The left front arm of a small quadcopter is an open channel, its underside 39 mm above the ground. We need whatever closes it, holds up that corner and houses a strip antenna, 28 x 2.4 x 0.5, upright.

Datum: the arm's hinge axis and underside; u outwards, v forwards, z up.

- The channel is open from u 7.6 outwards. Its flanks lie at v -2.7 and 7.2; inwards of u 18 and 14 they slant, to -5.1 and 6.9 at u 7.6. It ends in a round pod of 8.9 radius about the motor axis (84.2, 5.9). A rebate 1.1 deep runs 1 mm inside this outline; the underside is at z 1.4 up to u 13 and at 0 from 16.5.
- Pilots for 1.4 mm countersunk screws: (25, 4.6) and (68, -0.1).
- The pod has a tapered socket, laid out about (90.1, 7.4), turned 14 degrees and closed at z 7.6. It would be 7.6 x 8.4 at the underside, but the pod's round wall, 7.8 in radius inside, cuts off its outer side and leaves about 5.5 x 8.4. Its other walls begin only at z 3.2. Going up, its inner side leans outwards by 11.2 degrees and its front side backwards by 5.7. A motor screw's head hangs in it down to z 6.8.
- A 0.8 mm coax goes from the antenna into the channel.

Allow 5 N sideways at the foot. Yearly need: 100,000.

One moulding can do all three jobs, which saves a joint and its screws. I use PA6-GF30: it is stiff, and unlike carbon fibre it lets radio through.

The cover is a plate 1.1 mm thick that lies flush in the rebate with 0.1 mm of play, held by two countersunk screws. Those alone would be a poor hold for the leg. 5 N at the foot, 39 mm down, makes 0.2 N m. So the leg carries on through the plate as a wedge 6.2 mm high in the pod's socket, which takes that moment as a couple of at least 30 N. The wedge's outer side is trimmed to the pod's round wall, which lays the hollow open there, and the coax's slot parts its inner side: above the plate stand two prongs with walls of 1 to 1.6 mm. Between the wedge's tip and the plate's edge, 5.7 mm apart, 5 N at the foot makes about 35 N. On one prong that gives some 60 MPa in bending, where moist PA6-GF30 bears about 100. That holds, but a hard side knock should be tested.

The leg leans inwards by about 11 degrees and tapers from 7.4 x 8.2 to 6.6 x 6.8 at a rounded foot. A hollow, 3.7 x 4.2 at its closed end, takes the antenna from above, and a slot in the wedge lets the coax out towards the channel.

The part in build123d (millimetres):

```python
"""Leg left. x is u and y is v, but z = 0 is the ground, 39 below the arm's underside.
The sizes are the right leg's, with v reversed; left_hand() mirrors it."""

import math
from functools import cache
from build123d import *

DRAFT = 1.0
RIB_DRAFT = 0.6
FOLD = 110
EYE_R = 6.5
ARM_WALL = 1.1
POD_R = 8.9
POD_H = 9.2
COVER_T = 1.1
COVER_LIP = 0.98
FRONT = dict(hinge=(26.5, -5), heading=-26, fold=FOLD, motor=(84.2, -5.9), flanks=(-7.2, 2.7), taper=0, z=39, eye=49.5, top=(52.1, 50.4), step=(15.6, 3.4, -31), ramp=12.2, wires=1, screws=((25, -4.6, -1), (68, 0.1, 1)), rotor=52, turn=-1)
ROOT_RISE, COVER_START = [(6.9, -0.9), (7.3, 1.4), (13, 1.4), (16.5, 0)], 7.6  # the front arms' underside: u, z
LEG_HOLLOW = (3.7, 4.2)
SPIGOT_H, SPIGOT_PLAY, SPIGOT_LEAN = 6.2, 0.1, (0.6, 0.6, 11.2, 5.7)  # the leg's top, in the pod
LEG, LEG_TURN = [(0, -1.6, -2.9, 6.6, 6.8), (FRONT["z"], 5.9, -1.5, 7.4, 8.2), (43.7, 6.6, -1.7, 7.6, 8.5), (48, 4.2, -1.1, 7.6, 7.6)], -14
SUB, CUT = Mode.SUBTRACT, Mode.INTERSECT


def tan(degrees):
    return math.tan(math.radians(degrees))


def belt(circles, inset=0):
    """The face inside a belt laid anticlockwise round circles (x, y, r); a negative r is a hollow."""
    rings = [(Vector(x, y), r - inset) for x, y, r in circles]
    runs = []
    for (a, ra), (b, rb) in zip(rings, rings[1:] + rings[:1]):
        way = math.atan2((b - a).Y, (b - a).X) - math.acos((ra - rb) / (b - a).length)
        out = Vector(math.cos(way), math.sin(way))
        runs.append((a + out * ra, b + out * rb))
    edges = []
    for (_, came), (start, end) in zip(runs[-1:] + runs[:-1], runs):
        edges += [Edge.make_tangent_arc(start, start - end, came), Edge.make_line(start, end)]
    return Face(Wire(edges))


def rounded(corners, insets=0):
    """The circles that round a polygon (x, y, r), anticlockwise, whose sides are moved in by insets."""
    insets = insets if isinstance(insets, list) else [insets] * len(corners)
    spots, circles = [Vector(*c[:2]) for c in corners], []
    for k, corner in enumerate(corners):
        a, b = (spots[k] - spots[k - 1]).normalized(), (spots[(k + 1) % len(spots)] - spots[k]).normalized()
        turn = a.X * b.Y - a.Y * b.X
        r = max(corner[2] - min(insets[k - 1], insets[k]), 0.3) if turn > 0 else -max(corner[2] + insets[k], 0.3)
        centre = spots[k] + (b * (insets[k - 1] + r) - a * (insets[k] + r)) / turn
        circles.append((centre.X, centre.Y, r))
    return circles


def oblong(x, y, w, h, r=0.4):
    return [(x + sx * w / 2, y + sy * h / 2, r) for sx, sy in ((1, -1), (1, 1), (-1, 1), (-1, -1))]


def stack(levels, mode=Mode.ADD, plane=Plane.XY):
    """A ruled loft through (height, face)."""
    return loft([plane.offset(z) * face for z, face in levels], ruled=True, mode=mode)


def pad(corners, z0, z1, draft=DRAFT, mode=Mode.ADD, plane=Plane.XY, inset=0):
    """A rounded polygon at z0 that narrows towards z1."""
    return stack([(z0, belt(rounded(corners, inset))), (z1, belt(rounded(corners, inset + abs(z1 - z0) * tan(draft))))], mode, plane)


def post(x, y, d, z0, z1, draft=RIB_DRAFT, mode=Mode.ADD, plane=Plane.XY):
    """A round post or hole, d across at z0, that narrows towards z1."""
    foot = Plane(plane.from_local_coords((x, y, z0)), plane.x_dir, plane.z_dir * (1 if z1 > z0 else -1))
    tip = d / 2 - abs(z1 - z0) * tan(draft)
    solid = Solid.make_cone(d / 2, tip, abs(z1 - z0), foot) if draft else Solid.make_cylinder(d / 2, abs(z1 - z0), foot)
    return add(solid, mode=mode)


def across(points, mode=Mode.ADD, plane=Plane.YZ, half=60):
    """A side profile, drawn right across the piece."""
    return extrude(plane * Face(Wire.make_polygon(points)), half, both=True, mode=mode)


def arm_plan(arm):
    """The circles round which an arm's outline is laid."""
    (u, v), (near, far) = arm["motor"], arm["flanks"]

    def blend(flank_v, r, way):
        centre = flank_v + way * r
        return u - math.sqrt((POD_R + r + 0.02) ** 2 - (centre - v) ** 2), centre, -r

    pod = (u, v, POD_R)
    if arm is FRONT:
        return [(0, 0, EYE_R), (15, near + 12, 12), blend(near, 5, -1), pod, blend(far, 8, 1), (20, far + 8, -8)]
    return [(0, 0, EYE_R), (9, near + 10, 10), blend(near, 8, -1), pod, blend(far - arm["taper"], 8, 1), (13, far + 4, -4), (-0.8, 7.7, 1.5)]


def arm_floor(arm, rise=0):
    """Side view of an arm's underside."""
    return [(u, arm["z"] + z + rise) for u, z in ([(-20, ROOT_RISE[0][1]), *ROOT_RISE, (120, 0)] if arm is FRONT else [(-20, 0), (120, 0)])]


def cover_screws(arm):
    """Each of the cover's screws stands against one wall, and the leads pass it along the other."""
    return [(u, v) for u, v, _ in arm["screws"]]


def cover_slab(arm, inset, start, draft, under=0):
    """The cover's plate, or the rebate that takes it."""
    with BuildPart() as slab:
        stack([(arm["z"] + h, belt(arm_plan(arm), inset + h * tan(draft))) for h in (-1, 3)])
        across([*arm_floor(arm, -under), *arm_floor(arm, COVER_T)[::-1]], CUT, Plane.XZ)
        split(bisect_by=Plane.YZ.offset(start))
    return slab.part


def leg_section(z, u, v, length, width):
    return z, Pos(*FRONT["motor"]) * Pos(u, v) * Rot(0, 0, LEG_TURN) * belt(rounded(oblong(0, 0, length, width, 2.2)))


def leg_top():
    """The plan of the leg's top: its own axes on the arm."""
    return Plane(Vector(*FRONT["motor"]) + Vector(*LEG[1][1:3]), Vector(1, 0).rotate(Axis.Z, LEG_TURN), (0, 0, 1))


def leg_spigot(top, play=0):
    """The wedge by which the leg stands in the pod and takes side loads off the cover; it leans with the leg."""
    z, section = FRONT["z"], oblong(0, 0, *LEG[1][3:], 1.2)
    with BuildPart() as spigot:
        stack([(z + h, belt(rounded(section, [h * tan(lean) - play for lean in SPIGOT_LEAN]))) for h in (0.5, top)], plane=leg_top())
        post(*FRONT["motor"], 2 * (POD_R - ARM_WALL - SPIGOT_PLAY + 1.5 * play), z, z + POD_H, mode=CUT)
    return spigot.part


def leg_frame():
    """From the middle of the foot up along the leg."""
    foot, top = [Vector(*FRONT["motor"]) + Vector(u, v, z) for z, u, v, *_ in LEG[:2]]
    return Plane(foot, Vector(0, 1, 0).rotate(Axis.Z, LEG_TURN).cross(top - foot), top - foot), (top - foot).length


def leg_hollow(mode):
    plane, length = leg_frame()
    pad(oblong(0, 0, *LEG_HOLLOW, 0.6), 2.5, length + 9, -RIB_DRAFT, mode, plane)


def cover_piece(arm):
    with BuildPart() as cover:
        if arm is FRONT:
            stack([leg_section(*row) for row in LEG[:2]])
            fillet(cover.faces().sort_by(Axis.Z)[0].edges(), 1.5)
        add(cover_slab(arm, COVER_LIP + 0.1, COVER_START + 0.15, 4))
        if arm is FRONT:
            add(leg_spigot(SPIGOT_H))
            leg_hollow(SUB)
            pad(oblong(arm["motor"][0] + 3.2, arm["motor"][1] - 0.6, 5, 1.2), arm["z"] + COVER_T, arm["z"] + POD_H, -3, SUB)  # the coax's way
        with Locations(*[Location((x, y, arm["z"]), (180, 0, 0)) for x, y in cover_screws(arm)]):
            CounterSinkHole(0.8, 1.35, COVER_T + 0.1, 90)
    return cover.part


def left_hand(right):
    with BuildPart() as left:
        add(right)
        mirror(about=Plane.XZ, mode=Mode.REPLACE)
    return left.part


@cache
def make_leg_right():
    return cover_piece(FRONT)


@cache
def make_leg_left():
    return left_hand(make_leg_right())


result = make_leg_left()
```
